This is half the housing of a one-pole fuse holder; its mirror image closes it at z = 0. We need 80,000 a year.

x runs forward from the rail's lips, y up from its middle, in mm. The rail is 35 wide with 1 mm lips; pitch is 17.8. A 2.5 thick catch slides 2.5 down behind the lower lip, on a 3.4 spring standing at (3.3, -33). M5 terminals with 9.5 screw heads sit at y ±31, screwed from the front, wired from the ends. Two 0.8 × 6 clips stand at y 10 (back on x 21) and y -21.6 (back on x 25.7). The 10.3 × 38 fuse stands on y -24.8 at x 35.5, in a 13.5 wide carrier that tilts out 70° on a 2 × 16 pin at (53.5, -18.5). The nose is 45 high from x 44.

15 A, 500 V, 80 °C. The fuse mustn't ride up as it closes.

Beside a hot fuse at 500 V the housing must keep its shape and insulate, so it is moulded in glass-filled flame-retardant nylon with 1.3 mm walls. Wire mouths, catch slot and front opening are all notches in the parting edge, so the mould needs no slides.

Ribs rise from the side wall to seat each clip, guide the terminal cages and carry the catch's spring. The driver holes are 7 mm, so the 9.5 mm screw heads can't fall out.

A curved rib centred on the carrier's pin keeps the fuse down. The fuse's far top corner, if sharp, swings at 39.3 mm radius and the rib's inner face lies at 39.7, so the fuse passes but can't climb out of its pocket.

The pin's hole is blind, 8.1 mm deep, which leaves 0.8 mm of plastic over its end. A fixed hook goes behind the upper rail lip. Three rivets close the pair.

The part in FreeCAD (millimetres):

```python
"""Holder right shell."""

import math

import FreeCAD as App
import Part
from FreeCAD import Vector

DRAFT = 0.5
SHUT_OFF = 3
PLAY = 0.25
MODULE, SKIN, SHOULDER, NOSE = 17.8, 1.3, 44, 22.5
HALF = MODULE / 2
INSIDE = HALF - SKIN
FOOT = [(0, 20.2), (-3.7, 20.2), (-3.7, 16.5), (-2.2, 15.7), (-1.2, 15.7), (-1.2, 17.6), (0, 17.6),
        (0, -17.7), (-5.3, -17.7), (-5.3, -36), (0, -36)]
CATCH_TOP = -21
CATCH_LUG = -23.5
CATCH_SEAT = -33
CATCH_TRAVEL = 2.5
TAIL_FACE = 26.5
DRIVER_HOLE = 7
RIVET_D = 2
RIVET_SINK = 1.4
PIVOT_D = 2
PIVOT_L = 16
FOOT_RIVETS = [(10, 33), (11.5, -33)]
THIN_T = 0.8
HOLDER_H, HOLDER_FRONT, HOLDER_SCREW = 78, 60, 31
FUSE_L = 38
FUSE_AT = (35.5, -24.8)
FUSE_MIDDLE = FUSE_AT[1] + FUSE_L / 2
CARRIER_W = 13.5
SILL = -13.7
LIP_NOTCH = (58.5, 1.5, 62, 4.5, 8)
CARRIER_PIVOT = (53.5, -18.5)
HUB_W = 11.5
CLIP_BACKS = (21, TAIL_FACE - THIN_T)  # upper, lower


def inset(points, distance):
    """A counterclockwise polygon with its sides moved inward and its corners kept sharp."""
    moved = []
    for (xa, ya), (x, y), (xb, yb) in zip(points[-1:] + points[:-1], points, points[1:] + points[:1]):
        n1 = Vector(ya - y, x - xa, 0).normalize()
        n2 = Vector(y - yb, xb - x, 0).normalize()
        step = (n1 + n2) * (distance / (1 + n1.dot(n2)))
        moved.append((x + step.x, y + step.y))
    return moved


def flat(points, outward):
    """A plane face that looks outward."""
    face = Part.Face(Part.makePolygon(points))
    if face.normalAt(0, 0).dot(outward) < 0:
        face.reverse()
    return face


def drafted(points, z0, z1, draft=DRAFT):
    """An extrusion whose sides are drafted, so that its inside corners stay sharp."""
    lean = abs(z1 - z0) * math.tan(math.radians(draft))
    base = [Vector(x, y, z0) for x, y in points]
    end = [Vector(x, y, z1) for x, y in inset(points, lean)]
    base.append(base[0])
    end.append(end[0])
    faces = [flat(base, Vector(0, 0, z0 - z1)), flat(end, Vector(0, 0, z1 - z0))]
    for i in range(len(points)):
        outward = (base[i + 1] - base[i]).cross(Vector(0, 0, 1))
        faces.append(flat([base[i], base[i + 1], end[i + 1], end[i], base[i]], outward))
    return Part.makeSolid(Part.Shell(faces))


def pad(x0, y0, x1, y1, z0, z1, draft=DRAFT):
    """A rectangular rib or pocket that narrows from z0 to z1."""
    (x0, x1), (y0, y1) = sorted((x0, x1)), sorted((y0, y1))
    return drafted([(x0, y0), (x1, y0), (x1, y1), (x0, y1)], z0, z1, draft)


def post(places, d, z0, z1, draft=DRAFT):
    """Round bosses or cored holes that narrow from z0 to z1."""
    height = abs(z1 - z0)
    end = d / 2 - height * math.tan(math.radians(draft))
    return [Part.makeCone(d / 2, end, height, Vector(x, y, z0), Vector(0, 0, z1 - z0)) for x, y in places]


def bore(places, d, z0, z1):
    return [Part.makeCylinder(d / 2, z1 - z0, Vector(x, y, z0)) for x, y in places]


def modular(height, front, nose=NOSE):
    lower = [(0, -height / 2), (SHOULDER, -height / 2), (SHOULDER, -nose), (front, -nose)]
    return lower + [(x, -y) for x, y in lower[::-1]]


def both_ends(boxes):
    return boxes + [(x0, -y0, x1, -y1, z) for x0, y0, x1, y1, z in boxes]


def terminal_ribs(screw, height):
    """They guide the cage, and keep the screw's head out of a finger's reach."""
    inner, outer, end = screw - 5, screw + 5, height / 2 - 0.5
    return both_ends([(17, inner - SKIN, 43, inner, 0), (17, inner - 1, 18.3, end, 0), (29.4, outer, 30.7, end, 0),
                      (18, screw - 0.6, 43, screw + 0.6, 5.4), (40.4, screw - 1, 43, screw + 1, 3.7)])


def mouths(height):
    return both_ends([(18.6, height / 2 - 2, 29, height / 2 + 2, 4.8)])


CATCH_RIBS = [(1, CATCH_TOP, 6.6, CATCH_TOP + 1.5, 0), (1, CATCH_SEAT - SKIN, 6.6, CATCH_SEAT, 0), (5.3, CATCH_SEAT - 1, 6.6, CATCH_TOP + 1, 0)]
CATCH_SLOTS = [(-3.9, -38, -1.3, -16, INSIDE), (-2, CATCH_LUG - CATCH_TRAVEL, 4.5, CATCH_TOP, INSIDE)]
HOLDER = dict(
    outline=modular(HOLDER_H, HOLDER_FRONT), screws=(HOLDER_SCREW, -HOLDER_SCREW), rivets=FOOT_RIVETS + [(23, FUSE_MIDDLE)],
    ribs=terminal_ribs(HOLDER_SCREW, HOLDER_H)
    + [(19.7, 5.6, CLIP_BACKS[0], 14.4, 0), (19.7, 5.6, 27, 6.9, 0), (19.7, 13.1, 29.8, 14.4, 0),  # seat of the upper clip
       (24.4, -25, 25.7, -17.2, 0), (24.4, -18.5, 30.3, -17.2, 3.2)],  # seat of the lower clip
    openings=CATCH_SLOTS + mouths(HOLDER_H) + [(57, SILL, 62, NOSE - 1.8, CARRIER_W / 2 + PLAY), LIP_NOTCH, (28.2, -26.5, 42.7, -24.2, 5)]
    + [(x - 0.1, y0, x + THIN_T + 0.1, y1, 3.2) for x, (y0, y1) in zip(CLIP_BACKS, ((12.5, 27), (-27, -24)))])


def opening(x0, y0, x1, y1, depth):
    """A notch of that size at its floor, which widens toward the parting face."""
    lean, (low, high) = depth * math.tan(math.radians(SHUT_OFF)), sorted((y0, y1))
    return pad(x0 - lean, low - lean, x1 + lean, high + lean, 0, depth, draft=SHUT_OFF)


def half_shell(outline, screws, rivets, ribs, openings):
    """The left half of a module, open at z = 0."""
    shell = drafted(outline + FOOT, 0, HALF)
    shell = shell.makeChamfer(0.25, [e for e in shell.Edges if e.CenterOfMass.z > HALF - 0.01])
    shell = shell.cut(drafted(inset(outline, SKIN), 0, INSIDE))
    shell = shell.fuse([pad(*corners, INSIDE, top) for *corners, top in CATCH_RIBS + ribs]).removeSplitter()
    shell = shell.cut([opening(*sizes) for sizes in openings])
    shell = shell.cut([Part.makeCylinder(DRIVER_HOLE / 2, 2, Vector(SHOULDER - 2, y, 0), Vector(1, 0, 0)) for y in screws])
    shell = shell.fuse(post(rivets, 6, INSIDE, 0)).removeSplitter()
    shell = shell.cut(post(rivets, RIVET_D + 0.3, 0, HALF))
    return shell.cut(bore(rivets, 4, HALF - RIVET_SINK, HALF))


def pivot_boss(shell, place, top):
    shell = shell.fuse(post([place], 4.4, INSIDE, top)).removeSplitter()
    shell = shell.cut(post([place], PIVOT_D + 1, top, top + 0.8, 35))
    return shell.cut(bore([place], PIVOT_D, 0, PIVOT_L / 2 + 0.1))


def arc_slot(centre, radius, start, size, width, z):
    """The outline of a slot with round ends along an arc."""
    def at(r, angle, along=0):
        c, s = math.cos(math.radians(angle)), math.sin(math.radians(angle))
        return Vector(centre[0] + r * c - along * s, centre[1] + r * s + along * c, z)

    half, middle, end = width / 2, start + size / 2, start + size
    inner, outer = radius - half, radius + half
    arcs = [Part.Arc(at(outer, start), at(outer, middle), at(outer, end)),
            Part.Arc(at(outer, end), at(radius, end, half), at(inner, end)),
            Part.Arc(at(inner, end), at(inner, middle), at(inner, start)),
            Part.Arc(at(inner, start), at(radius, start, -half), at(outer, start))]
    return Part.Wire([arc.toShape() for arc in arcs])


def make_holder_shell():
    shell = half_shell(**HOLDER)
    shell = pivot_boss(shell, CARRIER_PIVOT, HUB_W / 2 + PLAY)
    # this arch keeps the fuse down while its lower cap is in the clip
    arch = (CARRIER_PIVOT, NOSE - SKIN / 2 - CARRIER_PIVOT[1], 96, 30.5)
    lean = INSIDE * math.tan(math.radians(DRAFT))
    rib = Part.makeLoft([arc_slot(*arch, SKIN, INSIDE), arc_slot(*arch, SKIN - 2 * lean, 0)], True, True)
    shell = shell.fuse(rib).removeSplitter()
    return shell.fuse(pad(SHOULDER - SKIN - 0.3, 20.6, SHOULDER + 1.5, 22, INSIDE, 0)).removeSplitter()


holder_shell = make_holder_shell()

result = holder_shell.mirror(Vector(0, 0, 0), Vector(0, 0, 1))
Part.show(result)
```
